Inside a robot's shoulder, twelve leads run past the tail of a motor. The joint swings through 245°, and that movement must stop short of the plugs. Design the piece that holds the leads there.

Measured from the motor's axis:
- The encoder is a 34 mm cylinder, 16 long, behind a brake 60 mm across.
- Two plugs stand 8 mm high on the brake beside it. Their leads come straight back: 5.5 mm across at x = 23.2, and 3 mm at x = −21.
- The other ten leads, 3 to 5 mm, continue forward along the outside of the brake. A 4.8 mm cable tie will bind them to your part.

The leads have their plugs on when this part is fitted. The space is dry and warm, and there are no threads on the motor to use. 800 arms a year, one in each.

With no threads to use, the collar must hold itself, and it must grip leads without cutting them. Both point to rubber. I cut it from 8 mm NBR sheet with a water jet, which needs no tool. A steel-rule die would dish its cuts in rubber this thick, and the small hole and the slits are too fine for it.

Above the plugs 8 mm of the encoder is left, so that thickness fills it and the collar rests on the plugs. The bore is 33.6 mm, 0.4 under the encoder, and stays on by its own stretch.

The outside is 60 mm, the same as the brake. The ten passing leads lie on its rim and run on along the brake without a step, and the 4.8 mm tie fits within the 8 mm width.

The motor's own leads sit in holes of 5.2 and 2.7 mm, each 0.3 under its lead, right behind the plugs. A 1.5 mm slit joins each hole to the bore, so a lead with its plug on can be slipped in sideways. The encoder then fills the bore and closes the way out.

The model, in CadQuery:

```python
"""J2 harness collar. Lies round the J2 encoder, on the two plugs. Their leads are slipped into its holes through slits from the bore; the other ten lie on its rim."""

import cadquery as cq

RUBBER_FIT = 0.2  # the collar's bore is this much under the encoder on each side

J2_BRAKE_D, J2_ENCODER_D = 60, 34
LEADS = {"J2 power": 5.5, "J2 encoder": 3}

GRIP_LENGTH, GRIP_FIT = 8, 0.3  # of the rubber that holds a lead ahead of its plug, whose hole is so much under the lead
COLLAR_SLIT = 1.5

power_x, encoder_x = 23.2, -21  # where the plugs take their leads

result = (
    cq.Workplane("XY")
    .circle(J2_BRAKE_D / 2)
    .circle((J2_ENCODER_D - 2 * RUBBER_FIT) / 2)
    .extrude(GRIP_LENGTH)
    # slits from the bore to the holes
    .moveTo((power_x + encoder_x) / 2, 0)
    .rect(power_x - encoder_x, COLLAR_SLIT)
    .cutBlind(GRIP_LENGTH)
    .moveTo(power_x, 0)
    .circle((LEADS["J2 power"] - GRIP_FIT) / 2)
    .cutBlind(GRIP_LENGTH)
    .moveTo(encoder_x, 0)
    .circle((LEADS["J2 encoder"] - GRIP_FIT) / 2)
    .cutBlind(GRIP_LENGTH)
)
```
